The lid of a steel control box on an outdoor glass-lifting machine, of which 200 are needed a year, closes a welded shell 193 mm wide and 270 mm long outside, with 3 mm walls, and shows its instruments to an operator who stands behind one short end. The shell's long side on the operator's right is open between two 26 mm lips, and the gasket of its screwed-on cover bears on the lips and on the lid's edge. It must carry an emergency stop with a 40 mm head, two vacuum gauges 62 mm across and two lamps 30 mm across, each on a 22 mm threaded barrel with a nut 31 mm across its corners underneath. Gloved hands strike the stop button, rain falls on the top, and the vacuum reading has to be seen at a glance while driving.

The top has to keep rain out and stay stiff under a struck button. I make it a flat plate of 3 mm DC01, laser-cut to the shell's 193 × 270 mm with 6 mm corners. It is welded on wherever it meets the shell, and powder coated. On the cover's side the weld is ground flush first, so that the gasket lies flat.

All five devices share one hole size, 22.5 mm. Measured from the plate's centre, the gauges sit nearest the operator, 95 and 30 mm back. They stand one ahead of the other, staggered 35 mm sideways. The lamps come next, 28 mm ahead, one on each side. The stop button is 75 mm ahead.

The heads stand at least 11 mm apart, and every nut clears the shell's walls.

CAD program (CadQuery, mm):

```python
"""Right box top."""

import cadquery as cq

PANEL_HOLE = 22.5
SPINE_IN = 50
BOX_Y = 250
BOX_DEEP = 193
BOX_LONG = 270
BOX_T = 3
BOX_X = SPINE_IN + BOX_DEEP / 2
STOP_BUTTON, GAUGES, ALARM_LAMP, READY_LAMP = (115, 325), [(205, 220), (170, 155)], (212, 278), (105, 278)  # in the right box's top

devices = [(x - BOX_X, y - BOX_Y) for x, y in (STOP_BUTTON, *GAUGES, ALARM_LAMP, READY_LAMP)]

result = (
    cq.Workplane("XY")
    .box(BOX_DEEP, BOX_LONG, BOX_T, centered=(True, True, False))
    .edges("|Z")
    .fillet(2 * BOX_T)
    .faces(">Z")
    .workplane(origin=(0, 0, 0))
    .pushPoints(devices)
    .hole(PANEL_HOLE)
)
```
